Design the sheet for a servo motor's stator stack, 64 mm long. The rotor has ten poles, measures 53.0 over its binding and brings about 0.64 mWb a pole.

Twelve coils are wound in place, one round each tooth: 64 turns of wire 0.79 over its enamel. An insulating liner 0.5 thick lies between coil and iron, and the winding needle needs a 2 mm lane between neighbouring coils.

Outside, the stack sits in an aluminium housing bored 92 H7. It must not turn there under 13.7 N m at 110 °C. On each end face a plastic insulator locates by three round pegs, 1.9 across, at radius 43.2 and 90, 210 and 330°, in line with teeth. The insulators' shrinkage varies, yet they must stay centred.

Field frequency is 225 Hz at rated speed. We need 640,000 sheets a year.

At 640,000 a year the sheet comes from a progressive die, as a whole ring of 0.5 mm M400-50A. The strip carries bonding varnish, so the stack needs no rivets or welds.

The bore of 54 leaves 0.5 of air round the rotor. Each tooth is 6.5 wide and carries about one pole's flux: 0.64 mWb / (6.5 x 64 mm²) = 1.5 T. Half of it returns through 3.6 of iron behind the slots, at about 1.4 T. The room left beside liner and lane is 51 mm² for each coil side, and 64 turns fill 61% of it. Slot openings of 2.4 let the needle in.

The outside is 92.14, for a shrink fit. Unequal growth takes 0.095 by 110 °C, so even the widest bore still grips, though barely.

The pegs get radial slots, 2 x 2.6. An insulator that shrinks slides along all three and stays centred. They lie behind teeth, where the flux parts to both sides.

CAD program (CadQuery, mm):

```python
"""Stator lamination."""

from math import cos, radians, sin
import cadquery as cq

STATOR_D = 92
TEETH = 12
SHEET_T = 0.5
HALF_PITCH = 180 / TEETH
STATOR_BORE, SHRINK_FIT = 54, 0.14  # in the widest H7 bore at 100 C it still holds 150 N m
TOOTH_W, TOOTH_START, TOOTH_END, SLOT_OPENING, TIP_H = 6.5, 28.8, 41, 2.4, 0.8
PEG_R = 43.2
PEG_ANGLES = (90, 210, 330)
PEG_HOLE = 2
PEG_SLOT_L = 2.6  # three radial slots centre an end insulator, however far it has shrunk
LINER_T = 0.5
LINER_R = 0.3


def slot_corners():
    """A slot that lies along X, from one side of its opening round to the other."""
    c, s = cos(radians(HALF_PITCH)), sin(radians(HALF_PITCH))
    flank = [(x * c + TOOTH_W / 2 * s, TOOTH_W / 2 * c - x * s) for x in (TOOTH_START, TOOTH_END)]
    side = [(STATOR_BORE / 2 + TIP_H, -SLOT_OPENING / 2), *flank]
    return [*side, (TOOTH_END / c, 0), *((x, -y) for x, y in reversed(side))]


def slots():
    corners = slot_corners()
    inner_x = corners[0][0] - 2 * TIP_H
    slot = (
        cq.Workplane("XY")
        .polyline([(inner_x, corners[0][1]), *corners, (inner_x, corners[-1][1])])
        .close()
        .extrude(SHEET_T)
        .edges("|Z")
        .sort(lambda edge: edge.Center().x)[4:]
        .fillet(LINER_R + LINER_T)
        .val()
    )
    return (
        cq.Workplane("XY")
        .polarArray(0, HALF_PITCH, 360, TEETH)
        .eachpoint(lambda loc: slot.moved(loc))
    )


sheet = (
    cq.Workplane("XY")
    .circle((STATOR_D + SHRINK_FIT) / 2)
    .circle(STATOR_BORE / 2)
    .extrude(SHEET_T)
    .cut(slots())
)
pegs = (
    cq.Workplane("XY")
    .polarArray(PEG_R, PEG_ANGLES[0], 360, len(PEG_ANGLES))
    .slot2D(PEG_SLOT_L, PEG_HOLE)
    .extrude(SHEET_T)
)

result = sheet.cut(pegs)
```
